Eight feet carry a robot's beam on a concrete floor. At the front of each foot, two M16 levelling bolts stand 90 mm apart, with an M20 anchor bolt midway between them. I want one piece that lies on the foot there and takes the anchor's pull across to the two levelling bolts.

The bolts are threaded through the 25 mm foot. They are 80 mm long under the head, and their tips are flush with the underside at the start. A lock nut 14.8 mm high goes on top of your piece, and 20 mm of lift must remain under the head.

The line of bolts is 62 mm in front of the beam's wall. Gussets leave 163 mm between them, and the foot ends 100 mm from the wall. When the carriage hits its end stop, one anchor may pull with 7 kN. The floor gets wet with solvent and water. Quantity: 1,600 a year.

The bolt length limits the thickness: 80 − 25 − 14.8 − 20 leaves 20 mm. I take 15 mm, which gives 25 mm of lift.

The bar is weakest at the anchor hole, where 40 − 22 = 18 mm of width remains. If the foot gave no help at all, 7 kN in the middle of 90 mm would bend it with 158 N m. The section modulus there is 18 × 15² / 6 = 675 mm³, so the stress is 233 MPa. S355 holds that.

The outline is a plain 140 × 40 mm rectangle, which fits between the gussets and gives both nuts a full seat. The holes are 17.5 mm for the levelling bolts and 22 mm for the anchor.

A flat piece with three round holes is laser-cut in one pass. It is then tumbled to take off the burrs and zinc plated against the wet floor.

CAD program (build123d, mm):

```python
"""Levelling bar."""

import math
from collections import namedtuple
from functools import cache
from build123d import *

Metric = namedtuple("Metric", "pitch clear head key bore")
METRIC = {3: Metric(0.5, 3.4, 5.5, 2.5, 6), 4: Metric(0.7, 4.5, 7, 3, 8), 5: Metric(0.8, 5.5, 8.5, 4, 10), 6: Metric(1, 6.6, 10, 5, 11),
          8: Metric(1.25, 9, 13, 6, 15), 10: Metric(1.5, 11, 16, 8, 18), 12: Metric(1.75, 13.5, 18, 10, 20), 14: Metric(2, 16, 21, 12, 23),
          16: Metric(2, 17.5, 24, 14, 26), 20: Metric(2.5, 22, 30, 17, 34)}
JACK_PITCH = 90
JACK_BAR = (140, 40, 15)
FRONT_ANCHOR_D = 22
Z = Vector(0, 0, 1)


def at_z(z, points):
    return [Vector(x, y, z) for x, y in points]


def standing(points, out):
    return [Plane(origin=p, z_dir=out).location for p in points]


def outline(corners, inset=0.0):
    """The face inside corners (x, y) or (x, y, radius); for an inset they run anticlockwise."""
    points, runs = [Vector(c[0], c[1]) for c in corners], []
    for k, corner in enumerate(corners):
        a, b = (points[k] - points[k - 1]).normalized(), (points[(k + 1) % len(points)] - points[k]).normalized()
        turn = math.atan2(a.cross(b).Z, a.dot(b))
        tip = points[k] + Z.cross(a + b).normalized() * (inset / math.cos(turn / 2))
        radius = max(corner[2] - math.copysign(1, turn) * inset, 2) if len(corner) > 2 else 0
        if radius:
            lead = radius * abs(math.tan(turn / 2))
            runs.append((tip - a * lead, tip + (b - a).normalized() * (radius / math.cos(turn / 2) - radius), tip + b * lead))
        else:
            runs.append((tip,))
    edges = []
    for k, run in enumerate(runs):
        edges.append(Edge.make_line(runs[k - 1][-1], run[0]))
        if len(run) == 3:
            edges.append(Edge.make_three_point_arc(*run))
    face = Face(Wire(edges))
    return face if face.normal_at().Z > 0 else -face


def oblong(x0, x1, y0, y1, radius=0):
    return [(x, y, radius) if radius else (x, y) for x, y in ((x0, y0), (x1, y0), (x1, y1), (x0, y1))]


def prism(plane, corners, height, mode=Mode.ADD, draft=0.0, inset=0.0):
    """Extrudes an outline from a plane; with draft it narrows as it goes."""
    base = plane * outline(corners, inset)
    extrude(base if height > 0 else -base, amount=abs(height), taper=draft, clean=False, mode=mode)


def chamfered(profile, edge):
    """A profile (radius, z), anticlockwise, with its outside corners broken."""
    points, broken = [Vector(r, 0, z) for r, z in profile], []
    for k, p in enumerate(points):
        a, b = p - points[k - 1], points[(k + 1) % len(points)] - p
        if edge and p.X > 0 and a.normalized().cross(b.normalized()).Y < -0.9 and min(a.length, b.length) > 2.5 * edge:
            broken += [p - a.normalized() * edge, p + b.normalized() * edge]
        else:
            broken.append(p)
    return [(p.X, p.Z) for p in broken]


def spun(profile, edge=0.0):
    return Solid.revolve(Face(Wire.make_polygon([(r, 0, z) for r, z in chamfered(profile, edge)])), 360, Axis.Z)


def bosses(points, out, radius, height, mode=Mode.ADD, draft=2.0):
    """Round bosses that rise from points toward out."""
    boss = spun([(0, 0), (radius, 0), (radius - height * math.tan(math.radians(draft)), height), (0, height)])
    add([at * boss for at in standing(points, out)], clean=False, mode=mode)


def holes(points, out, diameter, depth):
    """Plain holes from points on a face that looks toward out."""
    bosses(points, -out, diameter / 2, depth, Mode.SUBTRACT, draft=0)


def cleared(points, out, size, grip, sunk=0.0):
    """Clearance holes under screw heads that bear at points; sunk is the counterbore above them."""
    r, bore = METRIC[size].clear / 2, METRIC[size].bore / 2
    tool = spun([(0, -grip), (r, -grip), (r, 0), *([(bore, 0), (bore, sunk)] if sunk else []), (0, sunk)])
    add([at * tool for at in standing(points, out)], clean=False, mode=Mode.SUBTRACT)


JACKS = [(-JACK_PITCH / 2, 0), (JACK_PITCH / 2, 0)]


@cache
def make_levelling_bar():
    length, width, high = JACK_BAR
    with BuildPart() as piece:
        prism(Plane.XY, oblong(-length / 2, length / 2, -width / 2, width / 2), high)
        cleared(at_z(high, JACKS), Z, 16, high)
        holes([(0, 0, high)], Z, FRONT_ANCHOR_D, high)
    return piece.part


result = make_levelling_bar()
```
